The frame of a glass breakout table needs a low tie across each end, and this part is one half of such a tie: it runs level from a corner leg to the table's middle plane, where it meets its twin. The leg is a channel of 4.8 mm steel plate, open toward the middle; the inner face of its web lies 970.2 mm from the middle plane, its flanges reach 90 mm inward and stand at least 300 mm apart, and the tie's centre line is 245 mm above the floor. A sideways push of 1 kN at the 920 mm deck, shared by two end frames, can put 230 N m into each end of the tie, in the vertical plane; 160 halves are needed a year.

The load bends the tie in the vertical plane, so a tall, narrow section suits it: rectangular tube of S235, 50.8 x 127 x 3.2 mm, set on edge. Its section modulus is about 33 cm³, so 230 N m gives 7 MPa. That leaves the tie stiff as well as strong.

The tube is sawn square at both ends, 970.2 mm long. One end sits flat on the leg's web, well inside the flanges, and is welded there. The other is butt welded to its twin. Under a sideways push the bending in the tie changes sign at the table's middle, so this joint lies where the moment is nearly nil. No holes or machining are needed.

The model, in OpenSCAD:

```openscad
// End rail. X runs along the tie and Z up; the origin is the middle of this half, 485.1 from the table's middle plane and 245 above the floor.

$fn = 96;

T5 = 4.76;
LEG_X = 975;

// Low rail tube
LOW_RAIL_W = 50.8;
LOW_RAIL_H = 127;
LOW_RAIL_WALL = 3.2;

module rounded_rectangle(w, h, radius) {
    offset(r = radius)
        square([w - 2 * radius, h - 2 * radius], center = true);
}

module tube_section(w, h, wall) {
    radius = 2 * wall;
    difference() {
        rounded_rectangle(w, h, radius);
        rounded_rectangle(w - 2 * wall, h - 2 * wall, radius - wall);
    }
}

// One from each corner leg; they are butt welded in the middle.
rotate([90, 0, 90])
    linear_extrude(height = LEG_X - T5, center = true)
        tube_section(LOW_RAIL_W, LOW_RAIL_H, LOW_RAIL_WALL);
```
